We need the body of an air nipper, 2,000 a year. Sizes run forward from its rear mouth, in mm.

- A split holder, 45 H8, grips 70 of its outside.
- The rear cap enters 13: 42.2 diameter for 2, an O-ring (1.5 cord on a 40 groove) centred at 3.1, then M42 × 1 from 4.2.
- The piston's seal and guide rings suit a 40 H8 cylinder. The seal starts at 15.9 and the piston's front at 48; it travels 28, onto a rubber ring 35 × 3 backed at 79. A 34.2 spring, up to 100 N, seats there too.
- Two blades, a set 13.04 thick with hubs of radius 12.8, turn on a 7.98 cross screw at 101.5. Their tails, 12 thick, reach into the cylinder, 12 to each side.
- The screw's head is 10.5 across and its washer 12. They clamp with 6.7 kN over 24 at most.

Air is at 6 bar. Blade twist pries the fork open with 2.5 kN.

The round fits call for turning, so the body is turned from 6061-T6 bar, then milled and anodised. Cap, piston and spring enter from the rear, so the bore steps down forwards: a 43.4 mm mouth to lead in the O-ring, a 42.3 mm gland, the thread, then the 40 mm cylinder with a 15° lead-in for the piston seal. The wall is 2.5 mm, and 1.35 mm at the thread relief, where 6 bar makes only 0.6 × 21.15 / 1.35 = 9 MPa.

An 8.5 mm web at the cylinder's end backs the spring and the rubber ring. Its window is 31 mm wide, because with 4.2 mm corner radii that leaves 13.4 mm a side at the tails' faces.

The fork is 13.1 mm wide and its root lies 14 mm behind the pivot, clear of the hubs. Each cheek is 4.7 mm thick and swells into the barrel through an 18 mm scoop, which avoids a sharp corner on the outside. Inside, the corners at the fork's root are square, and prying would pull on them; the screw's clamp, 6.7 kN against 2.5 kN, keeps the cheeks from opening. Spot faces seat head and washer square where the scoops begin.

CAD program (CadQuery, mm):

```python
"""Housing."""

from math import asin, atan2, cos, degrees, hypot, radians, sin, sqrt, tan
import cadquery as cq

BODY_D = 45  # clamped in a split holder of 45 H8
BARREL_L = 81
PIVOT_X = 101.5
NOSE_R = 12.5  # the nose cone ends in a ball about the pivot
CHEEKS = 22.5  # across the two flats
SCOOP_R = 18
SCOOP_X = PIVOT_X - 4  # where a flat runs out into its scoop
FORK_W = 13.1  # H8, gauged after anodising; takes the hubs with a thrust washer on each side
FORK_X = PIVOT_X - 14  # root of the fork
FORK_LEAD = 0.6  # eases the blades in
SEAM = 0.4  # chamfer on each side of the seam
LEAD = 0.3  # chamfer at the mouths of fits
BORE_D = 40  # H8
BORE_L = 79  # to the spring's shoulder
WINDOW_W, WINDOW_R = 31, 4.2  # lets the tails into the bore
CAP_THREAD = 42
GLAND_D, GLAND_L = 42.3, 4.5  # seat of the cap seal
MOUTH_D, MOUTH_ANGLE = 43.4, 20  # lead-in, wider than the cap seal
THREAD_END, RELIEF_END = 11.5, 13.5
BORE_LEAD, BORE_LEAD_ANGLE = 0.5, 15  # eases the piston seal in
BUFFER = (35, 3)  # hard O-ring, bore and cord: catches the piston when a gate snaps, or when the blades are out
BUFFER_GROOVE_W = 3.4
PIVOT_D = 8  # H7 through both cheeks
HEAD_SEAT_D, WASHER_SEAT_D = 11, 13  # spot faces, level with the flats


def toward(point, length, angle):
    """The point that lies so far from another, in that direction."""
    return point[0] + length * cos(radians(angle)), point[1] + length * sin(radians(angle))


R = BODY_D / 2
NOSE_ANGLE = degrees(atan2(R, PIVOT_X - BARREL_L) - asin(NOSE_R / hypot(R, PIVOT_X - BARREL_L)))
NOSE_TANGENT = toward((PIVOT_X, 0), NOSE_R, 90 - NOSE_ANGLE)
NOSE_X = PIVOT_X + sqrt(NOSE_R**2 - (FORK_W / 2) ** 2)
MOUTH_L = (MOUTH_D - GLAND_D) / 2 / tan(radians(MOUTH_ANGLE))
BUFFER_GROOVE_D = BUFFER[0] + 2 * BUFFER[1]
BORE_X = RELIEF_END + BORE_LEAD / tan(radians(BORE_LEAD_ANGLE))

# Barrel and nose, with the lead-in, gland, thread, relief, cylinder bore and buffer's groove
housing = (
    cq.Workplane("XY")
    .polyline([
        (PIVOT_X + NOSE_R, 0), (BORE_L, 0), (BORE_L, BUFFER_GROOVE_D / 2), (BORE_L - BUFFER_GROOVE_W, BUFFER_GROOVE_D / 2),
        (BORE_L - BUFFER_GROOVE_W, BORE_D / 2), (BORE_X, BORE_D / 2),
        (RELIEF_END, BORE_D / 2 + BORE_LEAD), (RELIEF_END, GLAND_D / 2), (THREAD_END, GLAND_D / 2),
        (THREAD_END, CAP_THREAD / 2), (GLAND_L, CAP_THREAD / 2), (GLAND_L, GLAND_D / 2),
        (MOUTH_L, GLAND_D / 2), (0, MOUTH_D / 2), (0, R - SEAM), (SEAM, R), (BARREL_L, R), NOSE_TANGENT,
    ])
    .threePointArc(toward((PIVOT_X, 0), NOSE_R, (90 - NOSE_ANGLE) / 2), (PIVOT_X + NOSE_R, 0))
    .close()
    .revolve(360, (0, 0), (1, 0))
)

# Flats on the cheeks, each running out in a scoop; the lower one seats the washer
scoops = (
    cq.Workplane("XZ")
    .pushPoints([(SCOOP_X + SCOOP_R, side * (CHEEKS / 2 + SCOOP_R)) for side in (1, -1)])
    .slot2D(4 * SCOOP_R, 2 * SCOOP_R)
    .extrude(R, both=True)
)
housing = housing.cut(scoops)

# Fork with its lead-in, and the window from its root into the bore
flank = [(FORK_X, FORK_W / 2), (NOSE_X - FORK_LEAD, FORK_W / 2), (NOSE_X - FORK_LEAD + NOSE_R, FORK_W / 2 + NOSE_R)]
fork = (
    cq.Workplane("XZ")
    .polyline([(x, -z) for x, z in flank] + flank[::-1])
    .close()
    .extrude(R, both=True)
)
window = (
    cq.Workplane("YZ", origin=(BORE_L, 0, 0))
    .rect(WINDOW_W, FORK_W)
    .extrude(FORK_X - BORE_L)
    .edges("|X")
    .fillet(WINDOW_R)
)
housing = housing.cut(fork).cut(window)

# Pivot hole, with a lead-in for the screw
housing = (
    housing.copyWorkplane(cq.Workplane("XY", origin=(0, 0, CHEEKS / 2)))
    .pushPoints([(PIVOT_X, 0)])
    .cskHole(PIVOT_D, PIVOT_D + 2 * LEAD, 90, depth=CHEEKS)
)

# Spot faces seat the screw's head and the washer square, where the scoops begin to rise
for side, seat in ((1, HEAD_SEAT_D), (-1, WASHER_SEAT_D)):
    housing = housing.cut(
        cq.Workplane("XY", origin=(PIVOT_X, 0, side * CHEEKS / 2)).circle(seat / 2).extrude(side * R)
    )

result = housing
```
